- Holds the high-voltage board of an ionizing bar and the resin poured round it. Ladders on the board reach an estimated 17 kV.
- Datum: the top of the control board that carries the case; z up, y along, origin at the case's middle.
- High-voltage board: 16 × 264 × 1.6 mm, from z = 7 to 8.6, parts underneath. Pin headers at y = ±129.5 run down to the control board.
- Output terminal at x, y = −4, 0: 3.6 mm thick, with a 5 mm collar from z = 8.6 to 9.6 and its end at 10.9. A ring and screw head add 2.4 mm. The lead leaves toward −x and −y.
- The control board has 3.2 mm holes at x = 0, y = ±138, reached from below.
- Room: x = −13 to 11.5, shared with the 2.2 mm lead on the −x side; y = ±145; z up to 14.5, curving down to 12.8 at x = 11.5. Two ribs of the housing stand into it: to x = −11.6 at z = 0.3 to 1.5, from y = −90 to 145, and to x = 11.1 at z = 3.5 to 6.1, along its whole length.
- Resin must not leak or reach the mountings.
- 3,000 a year, 0 to 40 °C.

The case doubles as the pouring mould: a box closed on five sides and open toward the control board, where the headers come out. It is turned over to be filled. Moulded PBT-GF30 V0 insulates, and gives walls, board supports and screw bosses in one shot.

- It measures 21 × 268 × 13.2 mm, which leaves the lead its space at the side. The walls are 1.4 mm, with 1° of draft inside and out, so they stay even.
- Ribs at y = ±115 centre the board with 0.15 mm a side. Their ledges carry it at z = 8.6.
- The terminal passes a 3.7 mm hole. Its collar meets the inside of a 1.2 mm floor, where glue can seal it before the pour.
- That floor lies in a recess 2.4 mm deep, so ring and screw head hardly stand above the case. The recess is open toward −x for the lead.
- The screw bosses stand outside the end walls on webs, clear of the resin. Their 2.4 mm holes suit 2.9 mm tapping screws.

The model, in build123d:

```python
"""Module case."""

from build123d import *

DRAFT, LEAST_DRAFT = 1, 0.6
RIB = 1.2
COLLAR_L = 1
BOARD_T = 1.6
MODULE = (21, 268, 13.2)
MODULE_SCREWS = (-138, 138)
HV_BOARD = (16, 264)
HV_Z = 7
CASE_WALL = 1.4
TRANSFORMER_Y = 115
TERMINAL_X = -4
TERMINAL_D = 3.6
BAY_Z, BAY_Y = HV_Z + BOARD_T + COLLAR_L + RIB, (-32, 7)  # recess for the terminal and the lead's ring
UP = (Align.CENTER, Align.CENTER, Align.MIN)


def terminal_bay(wall=0):
    with BuildPart() as bay:
        with BuildSketch(Plane.XY.offset(BAY_Z - wall)), Locations((TERMINAL_X - 4, sum(BAY_Y) / 2)):
            RectangleRounded(17 + 2 * wall, BAY_Y[1] - BAY_Y[0] + 2 * wall, 1 + wall)
        extrude(amount=5, taper=-DRAFT)
    return bay.part


def module_room():
    width, length, height = MODULE
    with BuildPart() as room:
        with BuildSketch():
            RectangleRounded(width - 2 * CASE_WALL, length - 2 * CASE_WALL, 1)
        extrude(amount=height - CASE_WALL, taper=DRAFT)
        fillet(room.edges().group_by(Axis.Z)[-1], 0.5)
        for z, gap, thick in ((HV_Z, HV_BOARD[0] + 0.3, 0.8), (HV_Z + BOARD_T, HV_BOARD[0] - 2, 1)):  # ribs centre and carry the board
            with BuildSketch(Plane.XY.offset(z)), GridLocations(gap + 3, 2 * TRANSFORMER_Y, 2, 2):
                Rectangle(3, thick)
            extrude(amount=height - z, taper=-LEAST_DRAFT, mode=Mode.SUBTRACT)
        add(terminal_bay(RIB), mode=Mode.SUBTRACT)
    return room.part


width, length, height = MODULE
with BuildPart() as case:
    with BuildSketch():
        RectangleRounded(width, length, 1 + CASE_WALL)
    extrude(amount=height, taper=DRAFT)
    fillet(case.edges().group_by(Axis.Z)[-1], 0.5 + CASE_WALL)
    with BuildSketch():  # webs to the screw bosses, which stand outside the resin
        Rectangle(2, 2 * MODULE_SCREWS[1])
    extrude(amount=5, taper=DRAFT)
    with Locations(*[(0, y) for y in MODULE_SCREWS]):
        Cone(3, 2.9, 6, align=UP)
        Cone(1.2, 1.14, 6, align=UP, mode=Mode.SUBTRACT)
    add([module_room(), terminal_bay()], mode=Mode.SUBTRACT)
    with Locations((TERMINAL_X, 0)):
        Hole(TERMINAL_D / 2 + 0.05)

result = case.part
```
